This side member carries one end of a duct robot's washing head and swings it from 30 degrees down to 60 up. From the tilt axis, u forward along the lance and w up, the head's end covers u = -33 to 17 and w = 25 to 72, with M3 threads at u = -17 and 8 and 3 mm dowels standing out 2 mm at u = -4.5, all at w = 28.5 and 67.5; on the axis sits a bearing bush 20 mm outside and 3 long, and a drive hub is held by four M3 screws on radius 13. A fixed 6 mm lug at radius 17.3, 110 degrees up from the robot's forward line, reaches 2.8 mm into the member and must end the swing both ways under 870 N, and a fixed plate lies 18 mm below the axis; it works in hot water and cleaner, 100 a year.

All the interfaces lie in one plane, so a flat 3 mm plate of 304 stainless does the job, as thick as the bush is long. It is laser cut, and the bush seat, dowel holes and threads are machined afterwards.

The foot is round with a 17 mm radius, 1 mm clear of the plate below. The sloping rear edge lies parallel to that plate at 60 degrees up, with the same 1 mm gap.

A curved slot 6.6 mm wide follows the lug. Its ends stop the swing after exactly 90 degrees, and the lug presses them with 870 / (6 x 2.8) = 52 MPa. The slot comes within 14 mm of the axis, so the hub's threads, which reach 14.5 mm, sit at 20, 170, 240 and 310 degrees, away from it.

The dowels place the head, and the four M3 screws only clamp.

The part in build123d (millimetres):

```python
"""Left cheek."""

import math
from build123d import *

CLEARANCE = {2: 2.4, 2.5: 2.9, 3: 3.4, 4: 4.5, 5: 5.5, 6: 6.6}
DOWEL_D = 3
LEAD_IN = 0.4
CASE_DOWEL_FIT = 0.02
TILT_DOWN = -30
TILT_UP = 60
STOP_D, STOP_R, STOP_ANGLE, STOP_SLOT = 6, 17.3, 110, 6.6  # the fixed lug's diameter, radius and angle, and the width of the slot that follows it
BUSH_D = 20
HUB_SCREW_R = 13
HUB_SCREW_ANGLES = (20, 170, 240, 310)
CHEEK_T = 3
HEAD_FRONT = 17
HEAD_BACK = -33
HEAD_TOP = 72
CHEEK_KNEE = 24
KNEE_R = 3
CHEEK_SCREWS = [(u, w) for u in (-17, 8) for w in (28.5, 67.5)]
CHEEK_DOWELS = [(-4.5, w) for w in (28.5, 67.5)]


def polar(r, angle):
    return r * math.cos(math.radians(angle)), r * math.sin(math.radians(angle))


def tangents(corners):
    """The straight edges of an outline drawn anticlockwise round circles (x, y, r); r is 0 at a sharp corner and negative at a hollow one."""
    edges = []
    for (x0, y0, r0), (x1, y1, r1) in zip(corners, corners[1:] + corners[:1]):
        normal = math.atan2(y1 - y0, x1 - x0) - math.acos((r0 - r1) / math.hypot(x1 - x0, y1 - y0))
        nx, ny = math.cos(normal), math.sin(normal)
        edges.append(((x0 + r0 * nx, y0 + r0 * ny), (x1 + r1 * nx, y1 + r1 * ny)))
    return edges


def outline(corners):
    edges = tangents(corners)
    with BuildSketch() as sketch:
        with BuildLine():
            for (_, _, r), before, (start, end) in zip(corners, edges[-1:] + edges, edges):
                if r:
                    TangentArc(before[1], start, tangent=Vector(before[1]) - Vector(before[0]))
                Line(start, end)
        make_face()
    return sketch.sketch


def on(z, points):
    return Locations(*[(x, y, z) for x, y in points])


def under(z, points):
    return Locations(*[Location((x, y, z), (180, 0, 0)) for x, y in points])


def bored(d, depth):
    """A hole into the face at each place."""
    Cylinder(d / 2, depth, align=(Align.CENTER, Align.CENTER, Align.MAX), mode=Mode.SUBTRACT)


def eased(d):
    """The lead-in chamfer at the mouth of a bore."""
    Cone(d / 2, d / 2 + LEAD_IN, LEAD_IN, align=(Align.CENTER, Align.CENTER, Align.MAX), mode=Mode.SUBTRACT)


def circles(points, d, mode=Mode.SUBTRACT):
    with Locations(*points):
        Circle(d / 2, mode=mode)


HUB_TAPS, HUB_SCREWS = [[polar(HUB_SCREW_R, side * a) for a in HUB_SCREW_ANGLES] for side in (1, -1)]
CHEEK_OUTLINE = [(0, 0, HEAD_FRONT), (HEAD_FRONT, HEAD_TOP, 0), (HEAD_BACK, HEAD_TOP, 0), (HEAD_BACK + KNEE_R, CHEEK_KNEE, KNEE_R)]

shape = outline(CHEEK_OUTLINE)
overrun = math.degrees((STOP_SLOT - STOP_D) / 2 / STOP_R)
with BuildPart() as cheek:
    with BuildSketch():
        add(shape)
        with BuildLine(mode=Mode.PRIVATE) as way:  # the stop lug's slot ends the tilt both ways
            CenterArc((0, 0), STOP_R, STOP_ANGLE - TILT_UP + overrun, TILT_UP - TILT_DOWN - 2 * overrun)
        SlotArc(way.edge(), STOP_SLOT, mode=Mode.SUBTRACT)
        circles(CHEEK_SCREWS, CLEARANCE[3])
    extrude(amount=CHEEK_T)
    for points, d in (([(0, 0)], BUSH_D), (HUB_TAPS, 3), (CHEEK_DOWELS, DOWEL_D + CASE_DOWEL_FIT)):
        with on(CHEEK_T, points):
            bored(d, CHEEK_T)
    with under(0, [(0, 0)]):
        eased(BUSH_D)

result = cheek.part
```
